This part closes the top of a roof jack's cylinder, and guides and seals its ram. Heights count upward from the top of the cylinder tube.

**Neighbours**
- Ram, 120 mm, chromed.
- Collar on the tube: bore 133.4 up to 24, a cone opening to 135.4 at 28, thread 142 x 1.5 from 31 to 45, and a flat end 160 across at 45.
- An oil port, G1/8 and so 9.7 mm across, enters the collar at 11 and must stay open.
- At full stroke a stop ring, 121 inside and 128 outside, must land at 16.

**Loads**
- 12 MPa below the part when the ram is drawn in.
- 53 kN upward from the stop ring.
- 31 kN sideways from the ram.

Coal dust and water fall on it. It must come out underground with hand tools. 200 a year.

Everything here must run true to the ram, so thread, bore and grooves are turned in one set-up from S355 tube, then chromed against the wet.

The nose ends at 16: it meets the stop ring there and clears the port. It is 133.3 across, with an O-ring groove at 18.5 that the collar's cone leads in. The thread carries about 10 mm; half of π x 142 x 10 resists shear, so 53 kN gives 24 MPa. An 8 mm flange seats on the collar.

The bore is 120.6, so the ram bears only on the guide strip. That is 10 mm wide: 31 kN over 120 x 10 is 26 MPa. Above it come a rod seal, inside the thread, and a wiper near the top. The thinnest wall is 2.8 mm, where the guide strip's groove lies inside the O-ring's. A 4 mm hole in the flange would take no stock hook spanner, since those for 160 across have pins of 6 mm and more, and the gland couldn't come out underground. So four slots are milled in the flange's rim before the chroming, 12 mm wide, 5 mm deep and through its whole 8 mm, for a plain hook; they leave 11.5 mm to the wiper's groove, and 4 mm of seat outside the thread.

CAD program (FreeCAD, mm):

```python
"""Jack gland. Screwed into the collar; a plain hook spanner fits the slots in its flange's rim."""

import FreeCAD as App
import Part
from FreeCAD import Vector

LEAD_IN = 1
RAM_D = 120
GLAND_D = 160
GLAND_FLANGE_T = 8
GLAND_SLOT = (12, 5, 4)  # for the spanner's hook: width, depth, count
GLAND_COLLAR = (150, 20, 45)
GLAND_SEAT = (133.4, 24)
GLAND_THREAD = (142, 31)
GLAND_NOSE, GLAND_O_RING = 16, (128.6, 18.5, 4)
GLAND_GROOVES = [(123, 20, 10), (130, 34, 6), (127, 46.5, 4)]  # guide band, rod seal, wiper: diameter, start, width


def section(*corners):
    """Half the section of a round piece through (diameter, z) corners; a third number chamfers that corner."""
    points, path = [Vector(c[0] / 2, 0, c[1]) for c in corners], []
    for k, (corner, point) in enumerate(zip(corners, points)):
        near = points[k - 1], points[(k + 1) % len(points)]
        path += [point + (other - point).normalize() * corner[2] for other in near] if len(corner) > 2 else [point]
    return Part.Face(Part.makePolygon(path + path[:1]))


def grooves(diameter, rows):
    """The corners of square grooves (diameter, start, width) in a round face, z rising."""
    return [c for d, z, w in rows for c in ((diameter, z), (d, z), (d, z + w), (diameter, z + w))]


GLAND_TOP = GLAND_COLLAR[2] + GLAND_FLANGE_T

bore, nose, (thread, start), seat = RAM_D + 0.6, GLAND_SEAT[0] - 0.1, GLAND_THREAD, GLAND_COLLAR[2]
profile = section((GLAND_D, GLAND_TOP, 2), (GLAND_D, seat, 0.5), (thread - 2.5, seat), (thread - 2.5, seat - 3), (thread, seat - 3), (thread, start, LEAD_IN), (nose, start),
                  *grooves(nose, [GLAND_O_RING])[::-1], (nose, GLAND_NOSE, 0.5), (bore, GLAND_NOSE, LEAD_IN), *grooves(bore, GLAND_GROOVES), (bore, GLAND_TOP, 0.5))
gland = profile.revolve(Vector(0, 0, 0), Vector(0, 0, 1), 360)

width, depth, count = GLAND_SLOT
slot = Part.makeBox(2 * depth, width, 2 * GLAND_FLANGE_T, Vector(GLAND_D / 2 - depth, -width / 2, seat - GLAND_FLANGE_T / 2))
gland = gland.cut([slot.rotated(Vector(0, 0, 0), Vector(0, 0, 1), 360 * k / count) for k in range(count)])

result = gland
Part.show(result)
```
